We need the female contact for a 16 A rack power cord, 900,000 a year. Measure from the connector's mating face. A flat blade, 6 x 2 mm with a tip tapered to 1.4 mm thick, comes in on the contact's axis and stops 15 mm in, or 18 mm at the earth pole.

The contact sits in a plastic cell that is open from 4 to 24 mm. Across the blade's thickness there is 2.6 mm of room each side of its middle, with the blade in. Along its width there is 3.5 mm each side, or 5.1 mm on one side behind a ledge at 19.5 mm. Beyond 3.7 mm that side is a groove, with only 2.05 mm of room each side of the blade's middle. No metal may come within 6 mm of the face.

A 2 mm lid closes the cell at 24 mm. The contact passes through it and must be easy to seal round, since hot plastic is later moulded behind. There it takes a stranded 1.5 mm² copper core, bared for 6 mm. Three contacts together should release their blades at 15 to 50 N. Keep below 5 A/mm².

Each contact must hold its blade with 5 to 17 N of friction, carry 16 A and leave a shape that a lid can seal. At 900,000 a year, one stamped strip does all of it: 0.8 mm half-hard brass, tin plated.

Two arms, 5 mm wide, close to a 1.2 mm throat, so the blade spreads each by 0.4 mm. I estimate 9.5 N an arm, to be measured. That gives 5.7 N of friction at a coefficient of 0.3, and 9.5 x 10.9 / 0.53 = 195 MPa at the root. A 0.8 mm radius eases the corner there. The lips flare at 25 degrees to take the blade in, and start 6.8 mm behind the face.

The arms grow from a U-shaped box, 7.5 mm high. At 24 mm it steps down to 4.8 mm, so the box is held between ledge and lid while a plain U passes through. Behind the lid a neck of about 4.9 mm² carries 3.3 A/mm², and two wings roll in on the strands. Inside bend radii are 0.8 mm, one thickness, except in the rolled wings, where they fall to 0.2 mm. Spring-hard brass would crack there; half-hard takes it, and yields only at about 350 MPa, against the 195 MPa at the arm's root.

The part in FreeCAD (millimetres):

```python
"""Contact. A trough with two spring arms, 1.2 apart at the throat for a 2 mm blade; behind its box it steps down to pass the cap."""

import math

import FreeCAD as App
import Part
from FreeCAD import Vector

CRIMPED_D = 1.25  # a crimp squeezes the 1.5 mm2 of strands by a sixth
CRIMP_X = 27.5
CRIMP_L = 5
STRIP, BEND_R, CHANNEL_W, ARM_W, ROOT_R, ARM_ANGLE, LIP_ANGLE = 0.8, 0.8, 2.4, 5, 0.8, 3.7, 25
BACK, WING_H, NECK_H, CRIMP_H = 5, 4.8, 2.4, 3  # its back lies BACK from the blade's middle; heights count from there
LIP_X, THROAT_X, ARM_X, BOX_FRONT = 7, 8.4, 18, 19.5
BOX_H, TROUGH_T, WIRE_Y = BACK + ARM_W / 2, CHANNEL_W + 2 * STRIP, STRIP + CRIMPED_D / 2 - BACK
PLATE_T = 2
SEAT_X = 24
CARRIER_REAR = SEAT_X + PLATE_T


def lean(length, angle):
    return length * math.tan(math.radians(angle))


def line(start, end):
    return Part.LineSegment(start, end).toShape()


def arc(start, mid, end):
    return Part.Arc(start, mid, end).toShape()


def channel(x, length, height, inset=0):
    """A length of the contact's trough, from its back up to that height."""
    back_y = inset - BACK
    width = TROUGH_T - 2 * inset
    box = Part.makeBox(length, height - inset, width, Vector(x, back_y, -width / 2))
    corners = [e for e in box.Edges if e.BoundBox.YMax < back_y + 0.1 and e.BoundBox.XLength > 0.1]
    return box.makeFillet(BEND_R + STRIP - inset, corners)


def contact_barrel():
    """The crimp: both wings rolled in on the wire."""
    lobe = CHANNEL_W / 4 + STRIP / 2
    top = CRIMP_H - lobe - BACK
    side = TROUGH_T / 2
    corner_r = BEND_R + STRIP
    corner_mid = corner_r * (1 - math.sqrt(0.5))
    seam_y = top + 0.75 * lobe
    seam_z = lobe - math.sqrt(lobe**2 - (0.75 * lobe) ** 2)

    def at(y, z):
        return Vector(CRIMP_X, y, z)

    outline = Part.Wire([
        arc(at(-BACK, side - corner_r), at(corner_mid - BACK, side - corner_mid), at(corner_r - BACK, side)),
        line(at(corner_r - BACK, side), at(top, side)),
        arc(at(top, side), at(top + lobe, lobe), at(seam_y, seam_z)),
        line(at(seam_y, seam_z), at(seam_y, -seam_z)),
        arc(at(seam_y, -seam_z), at(top + lobe, -lobe), at(top, -side)),
        line(at(top, -side), at(corner_r - BACK, -side)),
        arc(at(corner_r - BACK, -side), at(corner_mid - BACK, corner_mid - side), at(-BACK, corner_r - side)),
        line(at(-BACK, corner_r - side), at(-BACK, side - corner_r)),
    ])
    barrel = Part.Face(outline).extrude(Vector(CRIMP_L, 0, 0))
    wire = Part.makeCylinder(CRIMPED_D / 2, CRIMP_L, at(WIRE_Y, 0), Vector(1, 0, 0))
    return barrel.cut(wire)


def arm_point(x, z):
    return Vector(x, -ARM_W / 2, z)


def bend(x, z, before, after, side):
    """Start, middle and end of the arc on the strip's outer (1) or inner (-1) face, where its middle line turns between two slopes."""
    before, after = math.radians(before), math.radians(after)
    mean = (before + after) / 2
    middle_r = math.copysign(BEND_R + STRIP / 2, after - before)
    reach = middle_r / math.cos((after - before) / 2)
    center_x, center_z = x + reach * math.sin(mean), z - reach * math.cos(mean)
    r = middle_r + side * STRIP / 2
    return [arm_point(center_x - r * math.sin(slope), center_z + r * math.cos(slope)) for slope in (before, mean, after)]


crimped = True

middle = (CHANNEL_W + STRIP) / 2
throat = middle - lean(ARM_X - THROAT_X, ARM_ANGLE)
troughs = [(BOX_FRONT, SEAT_X, BOX_H), (SEAT_X, CARRIER_REAR, WING_H), (CARRIER_REAR, CRIMP_X, NECK_H), (CRIMP_X, CRIMP_X + CRIMP_L, WING_H)]

lip = throat + lean(THROAT_X - LIP_X, LIP_ANGLE)
lip_dx = STRIP / 2 * math.sin(math.radians(LIP_ANGLE))
lip_dz = STRIP / 2 * math.cos(math.radians(LIP_ANGLE))
arm_outer, arm_inner = [bend(ARM_X, middle, 0, ARM_ANGLE, side) for side in (1, -1)]
throat_outer, throat_inner = [bend(THROAT_X, throat, ARM_ANGLE, -LIP_ANGLE, side) for side in (1, -1)]

root_outer = arm_point(BOX_FRONT, middle + STRIP / 2)
root_inner = arm_point(BOX_FRONT, middle - STRIP / 2)
lip_outer = arm_point(LIP_X + lip_dx, lip + lip_dz)
lip_inner = arm_point(LIP_X - lip_dx, lip - lip_dz)

arm_outline = Part.Wire([
    line(root_outer, arm_outer[0]),
    arc(*arm_outer),
    line(arm_outer[2], throat_outer[0]),
    arc(*throat_outer),
    line(throat_outer[2], lip_outer),
    line(lip_outer, lip_inner),
    line(lip_inner, throat_inner[2]),
    arc(*reversed(throat_inner)),
    line(throat_inner[0], arm_inner[2]),
    arc(*reversed(arm_inner)),
    line(arm_inner[0], root_inner),
    line(root_inner, root_outer),
])
arm = Part.Face(arm_outline).extrude(Vector(0, ARM_W, 0))

part = arm.fuse(arm.mirror(Vector(0, 0, 0), Vector(0, 0, 1)))
for start, end, height in troughs[:-1] if crimped else troughs:
    trough = channel(start, end - start, height).cut(channel(start, end - start, height, STRIP))
    part = part.fuse(trough)
part = part.removeSplitter()

roots = [
    e
    for e in part.Edges
    if abs(e.CenterOfMass.x - BOX_FRONT) < 0.1
    and abs(e.CenterOfMass.y + ARM_W / 2) < 0.1
    and e.BoundBox.ZLength > 0.1
]
part = part.makeFillet(ROOT_R, roots)
if crimped:
    part = part.fuse(contact_barrel()).removeSplitter()

result = part
Part.show(result)
```
